The open end of a robot track's bed needs a shield that keeps feet and chips off the guides, which run 232 mm from the middle on one side and 268 mm on the other.

- The bed is 640 mm wide. Heights are above the floor: the frame below ends at 436 mm, and the walkway cover behind the shield has its top at 645 mm.
- Four M16 threads in the bed's end face stand ±160 mm from the middle, at 470 and 526 mm.
- Behind the shield stands the carriage's end stop. Its two front screws are ±104 mm from the middle; their heads are 24 mm across and lie between 580 and 596 mm. A fitter must be able to see them from the end with the covers on.
- No working load, only knocks from feet and trolleys.
- 120 are needed each year.

A flat plate does this job: 10 mm S235, laser-cut, 640 wide like the bed. Its lower edge at 442 clears the frame by 6. Its upper edge at 650 stands 5 above the cover and hides the sheet's cut end on both sides of the dip described below; within the dip, part of that end stays in view. The thickness is for knocks, as there is no other load.

To show the stop's screws, the top edge dips by 74 in the middle, down to 576. The dip is 230 wide at the bottom and 434 at the top, with 60 mm radii below, and both screw heads lie inside it. The plate stays at full height beside the dip, in front of the guides.

Four 17.5 holes take the M16 screws. Four 6 mm holes sit near the top edge. The outer corners and the mouth of the dip are rounded to 5, because people brush past. Powder coating finishes it.

CAD program (build123d, mm):

```python
"""End plate, drawn lying flat: x runs from the bed's middle, y up from the lower edge, which stands 442 above the floor."""

from build123d import *

SIDES = (-1, 1)
CLEAR = {5: 5.5, 6: 6.6, 8: 9, 10: 11, 12: 13.5, 16: 17.5}
BED_W = 640
END_BOLTS = [(s * 160, z) for s in SIDES for z in (470, 526)]
END_T, END_BOTTOM, END_TOP = 10, 442, 650
DIP_TOP_W, DIP_BOTTOM_W, DIP_Z, DIP_R = 434, 230, 576, 60
END_SMALL_HOLES, END_SMALL_D = [(s * x, 628) for s in SIDES for x in (233, 259)], 6


def pierce(d, places):
    """Round holes in the sketch."""
    with Locations(list(places)):
        Circle(d / 2, mode=Mode.SUBTRACT)


def mirrored(half):
    """An outline from its right half, which runs from the bottom to the top."""
    return [*half, *[(-x, y) for x, y in reversed(half)]]


height, dip = END_TOP - END_BOTTOM, DIP_Z - END_BOTTOM
with BuildPart() as plate:
    with BuildSketch() as outline:
        Polygon(*mirrored([(BED_W / 2, 0), (BED_W / 2, height), (DIP_TOP_W / 2, height), (DIP_BOTTOM_W / 2, dip)]), align=None)
        fillet(outline.vertices().group_by(Axis.Y)[1], DIP_R)
        fillet(outline.vertices().filter_by(lambda v: abs(v.X) > DIP_TOP_W / 2 - 1), END_T / 2)
        pierce(CLEAR[16], [(x, z - END_BOTTOM) for x, z in END_BOLTS])
        pierce(END_SMALL_D, [(x, z - END_BOTTOM) for x, z in END_SMALL_HOLES])
    extrude(amount=END_T)

result = plate.part
```
